- Pads the front edge of the lowest shelf frame on a warehouse picking robot. It should be the first thing to touch when the robot noses up to something.
- Datum: the underside of the aluminium rail behind it. The rail's outer face is flat from 2 to 40 mm up, and 452.8 mm long between two posts.
- A sign panel hangs across the front from 25 mm up. Its front face lies 6.1 mm ahead of the rail's outer face. The bumper must stay below the panel and stand out past it.
- The rail is powder-coated and hollow, and has no holes in this face.
- Light knocks only; it has no switch and need not stop the robot.
- Dry indoor air, occasional wiping.
- One per robot, 300 a year.

The strip must give a little under a knock, fit below the sign and stand out past it. A hollow D does all three. It is 20 mm high and 8 mm deep, which puts it 1.9 mm ahead of the sign, and its 2 mm walls can flex into the hollow.

Soft PVC, about 80 Shore A, extrudes easily in such a section and wipes clean. Rigid PVC would hardly give. It is cut to 416 mm and ends 18 mm short of each post.

The back is flat over its whole height. It lies from 2 to 22 mm up on the rail's flat face and is held by acrylic tape, so the rail needs no holes. The tape must be a grade rated for plasticised PVC, as the plasticiser softens ordinary ones. The curved front has no edge for a tote to catch, and the hollow's inside corners are rounded to 0.6 mm.

CAD program (build123d, mm):

```python
"""Cross bumper.

Its back lies on x = 0, the rail's outer face; x points out, y up and z along the rail.
y = 0 is the strip's mid-height, 12 mm above the rail's underside."""

from build123d import *

BUMPER_H = 20
BUMPER_T = 8
CROSS_BUMPER = 416
CUT = Mode.SUBTRACT


def bumper_section():
    """A hollow D."""
    with BuildSketch() as section:
        with BuildLine():
            ThreePointArc((0, -BUMPER_H / 2), (BUMPER_T, 0), (0, BUMPER_H / 2))
            Line((0, BUMPER_H / 2), (0, -BUMPER_H / 2))
        make_face()
        offset(amount=-2, mode=CUT)
        fillet(section.face().inner_wires()[0].vertices(), 0.6)
    return section.sketch


length = CROSS_BUMPER

with BuildPart() as strip:
    extrude(bumper_section(), amount=length / 2, both=True)

result = strip.part
```
